This beam sticks out forwards from a printer's lifting arm and carries the sliding bed.

Datum: the belt motor's shaft, at the arm's top face; x to the right, y to the rear.

- Arm: y = -29.5 to 29.5, with M4 threads at x = -3 and 13, y = ±25.5.
- Motor: below the beam, M3 on a 31 mm square, 22 mm pilot. Its belt, 14 mm across both runs, goes to a pulley at y = -281.5.
- Pulley holder: two M3 screws at x = -6 and 13, y = -265.
- Rail: 12 mm wide, 295 long, at x = -25, centred at y = -120; twelve M3 screws at 25 mm pitch. The bed passes 13 mm above its seat.
- End stops: M3 at x = -16, y = -270.9 and 30.9.
- Home switch, 8 mm wide: M3 at x = 14, y = -72.5. Its 2 mm lead leaves to the right at y = -8.
- Load: 26 N, as far forward as y = -167.
- 120 a year.

Stiffness decides the section. A flat bar would carry the rail, but bed and payload hang up to 138 mm ahead of the arm: 26 N x 138 mm = 3.6 N m. I take a floor 54 mm wide and 6 mm thick, and add a 3 mm wall along the right edge, 17 mm high overall. That raises the second moment from 970 to about 3,470 mm⁴. The stress at the arm's edge is then about 14 MPa; sag is what matters.

The wall stands beyond belt, motor screws and switch, and stays 2 mm below the passing bed. The rail lies along the other edge.

The section is the same over all 311 mm, so it is extruded in 6063, and one set-up on the mill makes the rest. The 6 mm floor takes M3 threads right through for rail, stops, switch and pulley holder. The screws into arm and motor are countersunk, clear of what runs above. A 6 mm notch in the wall lets the switch's lead out.

The part in build123d (millimetres):

```python
"""Y beam."""

from collections import namedtuple
from build123d import *

DOWN = (0, 0, -1)
SIDES = (-1, 1)
CUT = Mode.SUBTRACT
PITCH = {2.5: 0.45, 3: 0.5, 4: 0.7, 5: 0.8, 6: 1, 8: 1.25}
CLEARANCE = {2.5: 2.9, 3: 3.4, 4: 4.5, 5: 5.5}
CAP_HEAD = {2.5: 4.5, 3: 5.5, 4: 7, 5: 8.5}  # ISO 4762
SUNK_HEAD = {3: 6.72, 4: 8.96, 5: 11.2}  # ISO 10642
MOTOR_PILOT = 22
MOTOR_PATTERN = 31
Guide = namedtuple("Guide", "width height pitch hole bore sunk block_w block_l top under across along screw thread")
MGN12C = Guide(12, 8, 25, 3.5, 6, 4.5, 27, 34.7, 13, 3, 20, 15, 3, 3.5)
POST_D = 8
POST_OFFSET = 9
ARM_W = 59
ARM_WINDOW = 43
Y_RANGE, BED_Y = (-2, 198), -218  # the carriage's middle, from the Y motor
Y_BEAM_X, Y_BEAM_Y, Y_FLOOR, Y_WALL, Y_WALL_H = (-31, 23), (-275.5, 35.5), 6, 3, 17
Y_RAIL_X, Y_RAIL_L, Y_RAIL_HOLES, Y_BLOCK = -25, 295, 12, 29.5
Y_SWITCH = (14, -72.5)
Y_LEAD_NOTCH = (-8, 6, 9)
NOSE_TONGUE = -258
Y_RAIL_FROM = BED_Y + sum(Y_RANGE) / 2 - Y_RAIL_L / 2
Bore = namedtuple("Bore", "at along d depth blind tap thread sink counter reamed", defaults=(False, 0, 0, 0, (0, 0), False))


def clear(m, spots, along, depth, sunk=False, counter=0):
    """Clearance holes for metric screws: plain, countersunk or counterbored."""
    return [Bore(tuple(at), along, CLEARANCE[m], depth, sink=SUNK_HEAD[m] if sunk else 0, counter=(CAP_HEAD[m] + 0.5, counter) if counter else (0, 0)) for at in spots]


def tapped(m, spots, along, thread, blind=False):
    """Tapped holes; a blind one is drilled three pitches deeper than its thread."""
    return [Bore(tuple(at), along, round(m - PITCH[m], 2), thread + blind * 3 * PITCH[m], blind, m, thread) for at in spots]


def facing(at, along):
    """The place of a screw or hole at a point, pointing along a direction."""
    return Plane(Vector(at), z_dir=-Vector(along)).location


def drill(holes):
    """Cuts holes from the part that is being built."""
    hang = (Align.CENTER, Align.CENTER, Align.MAX)
    for kind in dict.fromkeys(h[2:] for h in holes):
        alike = [h for h in holes if h[2:] == kind]
        h, past = alike[0], 0 if alike[0].blind else 0.01
        with Locations(*[facing(k.at, k.along) for k in alike]):
            disc(h.d, past, -h.depth - past, mode=CUT)
            if h.tap:
                disc(h.tap, past, -h.thread - past, mode=CUT)
            if h.sink:
                Cone(h.d / 2, h.sink / 2, (h.sink - h.d) / 2, align=hang, mode=CUT)
            if h.counter[1]:
                Cylinder(h.counter[0] / 2, h.counter[1], align=hang, mode=CUT)


def block(x0, x1, y0, y1, z0, z1, mode=Mode.ADD):
    with Locations(((x0 + x1) / 2, (y0 + y1) / 2, (z0 + z1) / 2)):
        Box(abs(x1 - x0), abs(y1 - y0), abs(z1 - z0), mode=mode)


def disc(d, z0, z1, at=(0, 0), mode=Mode.ADD):
    with Locations((*at, (z0 + z1) / 2)):
        Cylinder(d / 2, abs(z1 - z0), mode=mode)


def outline(points, mode=Mode.ADD):
    """A polygon in the sketch that is being drawn; a third number rounds that corner."""
    face = Face(Wire.make_polygon([p[:2] for p in points]))
    for x, y, r in (p for p in points if len(p) > 2):
        face = face.fillet_2d(r, [face.vertices().sort_by_distance((x, y))[0]])
    add(face if face.normal_at().Z > 0 else -face, mode=mode)


def square(a, b, middle=(0, 0)):
    return [(middle[0] + i * a / 2, middle[1] + j * b / 2) for i in SIDES for j in SIDES]


def row(guide, start, length, count):
    """The holes of a rail, evenly about its middle."""
    return [start + length / 2 + (k - (count - 1) / 2) * guide.pitch for k in range(count)]


MOTOR_SPOTS = square(MOTOR_PATTERN, MOTOR_PATTERN)
Y_BEAM_SPOTS = square(16, (ARM_W + ARM_WINDOW) / 2, (5, 0))
Y_RAIL_SPOTS = row(MGN12C, Y_RAIL_FROM, Y_RAIL_L, Y_RAIL_HOLES)
Y_POSTS = [(Y_RAIL_X + POST_OFFSET, BED_Y + end + side * (Y_BLOCK + MGN12C.block_l / 2 + POST_D / 2), Y_FLOOR) for side, end in zip(SIDES, Y_RANGE)]
Y_BEAM_SCREWS = clear(4, [(*p, Y_FLOOR) for p in Y_BEAM_SPOTS], DOWN, Y_FLOOR, sunk=True)
Y_MOTOR_SCREWS = clear(3, [(*p, Y_FLOOR) for p in MOTOR_SPOTS], DOWN, Y_FLOOR, sunk=True)
NOSE_SPOTS = [(x, NOSE_TONGUE - 7) for x in (-6, 13)]
Y_WALL_X = Y_BEAM_X[1] - Y_WALL
Y_BEAM_HOLES = (Y_BEAM_SCREWS + Y_MOTOR_SCREWS + tapped(3, [(Y_RAIL_X, y, Y_FLOOR) for y in Y_RAIL_SPOTS] + Y_POSTS + [(*p, Y_FLOOR) for p in NOSE_SPOTS], DOWN, Y_FLOOR)
                + tapped(3, [(*Y_SWITCH, Y_FLOOR)], DOWN, Y_FLOOR))


def y_section():
    (left, right), top = Y_BEAM_X, Y_WALL_H
    with BuildSketch() as section:
        outline([(left, 0, 0.5), (right, 0, 0.5), (right, top, 0.5), (Y_WALL_X, top, 0.5), (Y_WALL_X, Y_FLOOR, 0.5), (left, Y_FLOOR, 0.5)])
    return section.sketch


with BuildPart() as beam:
    extrude(Plane.XZ.offset(-Y_BEAM_Y[1]) * y_section(), Y_BEAM_Y[1] - Y_BEAM_Y[0])
    disc(MOTOR_PILOT + 0.2, 0, Y_FLOOR, mode=CUT)
    y, wide, floor = Y_LEAD_NOTCH
    block(Y_WALL_X, Y_BEAM_X[1], y - wide / 2, y + wide / 2, floor, Y_WALL_H, CUT)
    drill(Y_BEAM_HOLES)

result = beam.part
```
